A window cleaning robot needs the cloth that wipes the glass. It hangs under a flat plate, 242 mm square, whose underside rides 4 mm above the glass. Fourteen hook strips, 24 × 8 mm, sunk in that underside, hold it by loop strips on its back, and the user peels it off to wash it. From the robot's centre, two rubber belts, 18 mm wide, run on the glass at x = ±97. Each goes round wheels at y = ±40 and is 40 mm high overall. Each wheel has one flange, which reaches 10.3 mm sideways from the belt's middle and down to 1.6 mm above the glass. At each corner (±114, ±114) stands a roller 20 mm across, on a foot that reaches inward along the diagonal to about (100, 100). The robot holds on by suction in the middle, so air must not leak in through the cloth, and the suction needs at least 0.02 m² of open glass. The cloth is pressed on with 17 N, wet or dry. We need 50,000 a year for new robots.

Microfibre picks up dirt and water, and an airtight backing laminated to it keeps the suction in. Together they are 4 mm thick, which fills the space under the plate. The cloth covers about 0.030 m², so 17 N gives a light, even 0.6 kPa.

It is cut to the full 242 mm, to wipe as close to a frame as the plate allows. A window of 110 × 192 mm leaves 0.021 m² of glass open to the suction.

Two slots, 23 × 116 mm, let the belts through with 2.5 mm at each side, and the wheels' flanges with 1.2 mm. At 4 mm above the glass a belt reaches about 52 mm from the middle, so the slot clears it by 6 mm at each end.

The corners are notched in to 97.5 mm to pass the rollers and their feet, and the glass there stays unwiped. The outline is flat, so one die cuts it all. The loop strips, made apart, are then sewn to its back, opposite the plate's hooks. The needle pierces the airtight backing, so the stitches are coated with a washable polyurethane seam sealer.

The part in CadQuery (millimetres):

```python
"""Pad."""

import cadquery as cq

PLATE_SIDE = 242.0
PLATE_EDGE = 201.0
PLATE_NOTCH = 97.5
PAD_T = 4.0
WINDOW, WINDOW_R, TRACK_SLOT = (110.0, 192.0), 8.0, (23.0, 116.0)
TRACK_X = 97.0


def both(*points):
    """The points, and the same turned half round."""
    return [*points, *[(-x, -y) for x, y in points]]


half, edge, notch = PLATE_SIDE / 2, PLATE_EDGE / 2, PLATE_NOTCH
plate_plan = both(
    (half, edge), (notch, notch), (edge, half),
    (-edge, half), (-notch, notch), (-half, edge),
)

plate = cq.Workplane("XY").polyline(plate_plan).close().extrude(PAD_T).edges("|Z").fillet(3)

window = cq.Workplane("XY").rect(*WINDOW).extrude(PAD_T).edges("|Z").fillet(WINDOW_R)

track_slots = (
    cq.Workplane("XY")
    .pushPoints(both((TRACK_X, 0)))
    .rect(*TRACK_SLOT)
    .extrude(PAD_T)
    .edges("|Z")
    .fillet(3)
)

result = plate.cut(window).cut(track_slots)
```
